A robot's wrist holds two equal drive cartridges at right angles. This part is their common housing. Datum: the point where the axes x and z cross.

- Each cartridge has a flange 60 mm across and 4 mm thick. Its seat face is 38 mm behind its output face. Behind the seat, a body 45 mm across reaches 45 mm further in.
- Six M3 screws and one 3 mm pin, which reaches 3 mm past the seat, lie on a 53 mm circle.
- The output faces are at z = 72 (tool) and x = 116 (forearm).
- The tool flange, 80 mm across, begins at z = 74. The forearm's end, also 80 mm across, begins at x = 93.
- A lead joins the backs of the two cartridges.
- A closing brake can put 23 N m on either seat.
- The arm works under dripping water; motor heat leaves through the housing.
- Five a year.

Two crossing cavities in a closed shell are a job for a core, so the housing is sand-cast in A356 and both seats are milled afterwards. The aluminium also carries the motors' heat outward.

The output faces put the seats at z = 72 − 38 = 34 and x = 116 − 38 = 78. The forearm's neck is the longer one for that reason: its cartridge ends at x = 33, and the other's body reaches x = 22.5, which leaves 11 mm for the lead.

The ball has a 57 mm radius and 5 mm walls. The tool drive's flange reaches 48 mm from the centre, inside the 52 mm of room. Both necks taper to 80 mm and stop 1 mm short of their neighbours.

Each seat is 8 mm thick with a 47 mm bore. Six M3 screws hold 6 × 3.2 kN × 0.15 × 0.0265 m = 76 N m by friction, against 23. The pin's hole is 3.2 mm, so it only sets the angle. Five small tapped holes take sunk plugs.

CAD program (CadQuery, mm):

```python
"""Wrist housing."""

import math
import cadquery as cq

FLANGE = 84
WALL = 5
SEAM = 1
HEAD_ROOM = 2  # beside an output flange, over the cartridge's screw heads
TOOL_FLANGE_T = 12
SMALL = dict(od=60, pcd=53, bolt=3, bolts=8, ties=2, flange=4, shield=2, seat=8, seat_bore=47, proud=24,
             gear=12.5, clamp=2.5, cross=(25, 41, 8), head_t=9)
FACE_Z = SMALL["flange"] + SMALL["shield"] + SMALL["gear"] + SMALL["clamp"] + SMALL["cross"][2] + SMALL["head_t"]
PIN_HOLE = 3.2
PIN_LEAD = 0.3
BALL_R = 57
ROLL = dict(root=47, r=40, seam=FLANGE - TOOL_FLANGE_T + HEAD_ROOM - SEAM, face=FLANGE - TOOL_FLANGE_T, vents=(40, 220))
BEND = dict(root=53, r=40, seam=92, face=92 + SMALL["proud"], vents=(-50, 130))
VENT_BACK = 6
VENT_D = 3
CROWN_VENT = 12
UPRIGHT = cq.Plane.XY()
ALONG_X = cq.Plane((0, 0, 0), (0, 0, 1), (1, 0, 0))  # z along the bend neck


def sin(a):
    return math.sin(math.radians(a))


def cos(a):
    return math.cos(math.radians(a))


def turned(outline, plane="XZ"):
    """A turned solid, from points (radius, height)."""
    return cq.Workplane(plane).polyline(outline).close().revolve(360, (0, 0, 0), (0, 1, 0))


def root_height(neck):
    return math.sqrt(BALL_R**2 - neck["root"]**2)


def neck_radius(neck, at):
    start = root_height(neck)
    return neck["root"] + (neck["r"] - neck["root"]) * (at - start) / (neck["seam"] - start)


def seat_of(neck):
    """Where the cartridge's flange lies, from the ball's centre."""
    return neck["face"] - FACE_Z


def bend_cone(wall, start, end):
    return turned([(0, start), (neck_radius(BEND, start) - wall, start), (neck_radius(BEND, end) - wall, end), (0, end)], "ZX")


def neck_room(neck, past=1):
    """A neck's mouth, the cartridge's seat and the passage behind it."""
    seat = seat_of(neck)
    rim, mouth = seat + SMALL["flange"], neck["r"] - WALL
    wide = neck_radius(neck, rim + 3) - WALL
    bore, ledge = SMALL["seat_bore"] / 2, SMALL["od"] / 2
    back = seat - SMALL["seat"] - 3
    return [(0, back), (bore, back), (bore, seat), (ledge, seat), (ledge, rim), (wide - 2, rim), (wide, rim + 3),
            (mouth, neck["seam"] - 2), (mouth, neck["seam"] + past), (0, neck["seam"] + past)]


# The ball with its two necks
skin = (
    cq.Workplane("XZ")
    .moveTo(0, -BALL_R)
    .threePointArc((-BALL_R, 0), (-ROLL["root"], root_height(ROLL)))
    .lineTo(-ROLL["r"], ROLL["seam"])
    .lineTo(0, ROLL["seam"])
    .close()
    .revolve(360, (0, 0, 0), (0, 1, 0))
    .union(bend_cone(0, root_height(BEND) - 3, BEND["seam"]))
)

# The room in them
roll_back = seat_of(ROLL) - SMALL["seat"]
bend_back = seat_of(BEND) - SMALL["seat"]
room_r = BALL_R - WALL
below = cq.Workplane("XY").box(300, 300, 200, centered=(True, True, False)).translate((0, 0, roll_back - 200))
room = (
    cq.Workplane("XZ")
    .moveTo(0, -room_r)
    .threePointArc((-room_r, 0), (-math.sqrt(room_r**2 - roll_back**2), roll_back))
    .lineTo(0, roll_back)
    .close()
    .revolve(360, (0, 0, 0), (0, 1, 0))
    .union(bend_cone(WALL + 1, root_height(BEND) - 6, bend_back).intersect(below))
    .union(bend_cone(WALL + 0.5, ROLL["root"], bend_back))
    .union(turned(neck_room(ROLL)))
    .union(turned(neck_room(BEND), "ZX"))
)
housing = skin.cut(room)

# The bolts that hold each cartridge in the ball, and its pin
bolt_r = SMALL["pcd"] / 2
bolt_spots = [
    (bolt_r * cos(360 * k / SMALL["bolts"]), bolt_r * sin(360 * k / SMALL["bolts"]))
    for k in range(SMALL["bolts"])
    if k % (SMALL["bolts"] // SMALL["ties"])
]
pin_spot = (bolt_r * cos(180 / SMALL["bolts"]), bolt_r * sin(180 / SMALL["bolts"]))
for neck, plane in ((BEND, ALONG_X), (ROLL, UPRIGHT)):
    seat = cq.Workplane(plane).workplane(offset=seat_of(neck))
    housing = housing.copyWorkplane(seat).pushPoints(bolt_spots).hole(SMALL["bolt"], SMALL["seat"])
    housing = (
        housing.copyWorkplane(seat)
        .pushPoints([pin_spot])
        .cskHole(PIN_HOLE, PIN_HOLE + 2 * PIN_LEAD, 90, SMALL["seat"])
    )

# for the small sunk screws behind the seams, which only plug them
vents = []
for neck, plane in ((ROLL, UPRIGHT), (BEND, ALONG_X)):
    at = neck["seam"] - VENT_BACK
    radius = neck_radius(neck, at)
    lean = neck_radius(neck, at - 1) - radius
    for angle in neck["vents"]:
        way = plane.toWorldCoords((cos(angle), sin(angle), lean)).normalized()
        spot = plane.toWorldCoords((radius * cos(angle), radius * sin(angle), at))
        vents.append((spot - way * 0.3, way))

# the wrist has one more, on its crown
way = cq.Vector(0, cos(CROWN_VENT), -sin(CROWN_VENT))
vents.append((way * (BALL_R - 0.3), way))

sunk_tap = turned([
    (0, 1),
    (1.12 * VENT_D, 1),
    (1.12 * VENT_D, 0),
    (VENT_D / 2, -0.62 * VENT_D),
    (VENT_D / 2, -(WALL + 1.5)),
    (0, -(WALL + 1.5)),
])
for spot, way in vents:
    place = cq.Location(cq.Plane(origin=spot, normal=way))
    housing = housing.cut(cq.Workplane(obj=sunk_tap.val().moved(place)))

result = housing
```
